The right side, seen from the front, of a cabinet whose two tables slide out over an open arm. In mm: x from the cabinet's front, negative outward; z from the floor. 20 a year.

- Posts, outside: M8, x 31.5 and 1288.5, z 875 and 1005.
- Two size 15 rails, inside, parallel: x −800 to 790, z 911 and 947, M4 every 120 from x −785.
- Cylinder, inside, z 846: M6, x 27, 47, 1193, 1213; length varies ±2.
- Six generators, outside, x 175, 275, 375, 575, 675, 775: M4 at x+25, z 878 and 1008; lead clamps M4 at x±18, z 1090.
- Upright: M6, x 447 and 503, z 805 and 1000.
- Ties: M6, x −946.5, z 903 and 947; x −507 and −463, z 783.
- Beam end: M6 from outside, x −540.5, z 790 and 845.
- Cover: M5, x −821, −469, −117, z 923.
- Load 340 N at x −485; sag under 0.2. Keep it light.

This one plate carries both rails and the cylinder, which must lie true to each other, so I rout it from 15 mm ground 6061 tooling plate. Both rail beds are cut in one set-up, 2 mm deep, and each rail lies against its bed's lower shoulder. That makes them parallel without adjusting.

The arm is 135 mm deep. From the front bolts the load has a lever of 517 mm, so the plate bends 340 x 517³ / (3 x 69,000 x 3.08 million) = 0.07 mm. Steel would be stiffer, but nearly three times as heavy.

The outline follows the neighbours. A lug reaches down to z 768 for the lower tie and the beam, and six tongues rise to z 1105 behind the lead clamps.

The cylinder is screwed fast at the front. At the rear its bolts pass through slots with 2 mm of play either way. The beam's holes are countersunk outside. All other fixings are threads in the plate, and it is anodised black.

CAD program (CadQuery, mm):

```python
"""Side plate."""

import cadquery as cq

CLEAR = {3: 3.4, 4: 4.5, 5: 5.5, 6: 6.6, 8: 9, 10: 11}  # ISO 273 clearance holes
SHIM = 5


def pm(*sizes, about=0):
    """Each size to either side of a centre."""
    return tuple(about + side * size for size in sizes for side in (-1, 1))


SHEET = 1.5
LENGTH = 1320
TUBE = 60
POST_X, POST_Y = (SHEET + TUBE / 2, LENGTH - SHEET - TUBE / 2), 435
WAIST_Z = 760
SIDE_PLATE, SPACER, SIDE_TOP = 15, 15, 1005
SIDE_OUT = POST_Y - TUBE / 2 - SHIM - SPACER
SIDE_IN = SIDE_OUT - SIDE_PLATE
SIDE_BOLT_Z = (875, 1005)
ARM_TIP = -980
CHEEK_SCREW_X, CHEEK_SCREW_Z = (-821, -469, -117), 923
TIE_SCREW = (22, 32)
NOSE_TIE_Z = 925
FLOOR_TIE_Z = 751
BOND_X, STROKE = 475, 960
LOAD_X = BOND_X - STROKE
TABLE_Z = (970, 934)
TABLE = 15
HEAD_X = (-300, -200, -100, 100, 200, 300)
RAIL = 15
RAIL_X, RAIL_PITCH, RAIL_END = (-800, 790), 60, 15
RAIL_BED = (RAIL + 0.5, 2)  # milled into the side plates, with the rail against its lower shoulder
RAIL_HOLE_X = tuple(range(RAIL_X[0] + RAIL_END, RAIL_X[1], RAIL_PITCH))
RAIL_SCREW_X = RAIL_HOLE_X[::2]  # the light load needs only every second hole
BRACKET_LEDGE = (35, 16)
FLOAT_SCREW = (6, 10, 9.5)
RAIL_Z = tuple(z - TABLE - BRACKET_LEDGE[1] / 2 for z in TABLE_Z)
TONGUE_Z = 64
BARREL_SCREWS = (573, 593)
BARREL_SLIP = 2
LINK = 8
LINK_X = 625
BARREL_X = LOAD_X + LINK_X + STROKE / 2
LINK_GAP = (FLOAT_SCREW[1] - LINK) / 2
BARREL_Z = TABLE_Z[1] - TABLE - LINK - LINK_GAP - TONGUE_Z
LEAD_CLAMP = (50, 30, 12)
LEAD_CLAMP_SCREWS = 18
LEAD_CLAMP_TOP = 1105
GUIDE = 15
GUIDE_X = -63
GUIDE_END_SCREW_Z = (790, 845)
BOX_Z = 943
BOX_TAB = (25, 65)
UPRIGHT_SCREW_X = 28
UPRIGHT_SCREW_Z = (805, 1000)


def spots(xs, zs):
    """Places on a grid."""
    each = lambda v: v if isinstance(v, (tuple, list)) else (v,)
    return [(x, z) for x in each(xs) for z in each(zs)]


BARREL_FRONT = [-x for x in BARREL_SCREWS]
BOX_X = tuple(BOND_X + x for x in HEAD_X)

bottom, low, box_top, lug_top, tip = WAIST_Z + TUBE / 2, 870, 1020, 1075, ARM_TIP + 8
front, rear, lug = 2 * SHEET, LENGTH - 2 * SHEET, (LOAD_X + GUIDE_X - 15, LOAD_X + 60)
tongues = [corner for x in BOX_X[::-1] for left, right in [pm(LEAD_CLAMP[0] / 2, about=x)] for corner in ((right, box_top), (right, LEAD_CLAMP_TOP), (left, LEAD_CLAMP_TOP), (left, box_top))]
corners = [(tip, low), (lug[0], low), (lug[0], 768), (lug[1], 768), (lug[1], low), (-175, low), (front, bottom), (rear, bottom), (rear, lug_top), (1160, lug_top),
           (1160, 890), (830, 890), (830, box_top), *tongues, (80, box_top), (80, lug_top), (front, lug_top), (front, SIDE_TOP), (tip, SIDE_TOP)]
ties = spots(ARM_TIP + SHEET + TIE_SCREW[1], pm(TIE_SCREW[0], about=NOSE_TIE_Z)) + spots(pm(TIE_SCREW[0], about=LOAD_X), FLOOR_TIE_Z + TIE_SCREW[1])

inner = cq.Workplane("XZ", origin=(0, -SIDE_IN, 0))
outer = cq.Workplane("XZ", origin=(0, -SIDE_OUT, 0))

# outline and rail beds, from the inner face
plate = (
    inner.polyline(corners).close().extrude(SIDE_PLATE)
    .edges("|Y").fillet(6)
    .pushPoints(spots(sum(RAIL_X) / 2, [z + (RAIL_BED[0] - RAIL) / 2 for z in RAIL_Z]))
    .slot2D(RAIL_X[1] - RAIL_X[0] + RAIL_BED[0], RAIL_BED[0])
    .cutBlind(RAIL_BED[1])
)

# screw holes, from the outer face
plate = (
    plate.copyWorkplane(outer)
    .pushPoints(spots(RAIL_SCREW_X, RAIL_Z) + spots([x + BOX_TAB[0] for x in BOX_X], pm(BOX_TAB[1], about=BOX_Z)))
    .hole(4)
    .pushPoints(spots([x + dx for x in BOX_X for dx in pm(LEAD_CLAMP_SCREWS)], LEAD_CLAMP_TOP - LEAD_CLAMP[1] / 2))
    .hole(4)
    .pushPoints(spots(CHEEK_SCREW_X, CHEEK_SCREW_Z))
    .hole(5)
    .pushPoints(spots([BARREL_X + x for x in BARREL_SCREWS], BARREL_Z))
    .slot2D(2 * BARREL_SLIP + CLEAR[6], CLEAR[6])
    .cutBlind(-SIDE_PLATE)
    .pushPoints(spots([BARREL_X + x for x in BARREL_FRONT], BARREL_Z) + spots(pm(UPRIGHT_SCREW_X, about=BOND_X), UPRIGHT_SCREW_Z) + ties)
    .hole(6)
    .pushPoints(spots(POST_X, SIDE_BOLT_Z))
    .hole(8)
    .pushPoints(spots(LOAD_X + GUIDE_X + GUIDE / 2, GUIDE_END_SCREW_Z))
    .cskHole(CLEAR[6], 2 * 1.12 * 6, 90)  # ISO 10642 countersink
)

result = plate
```
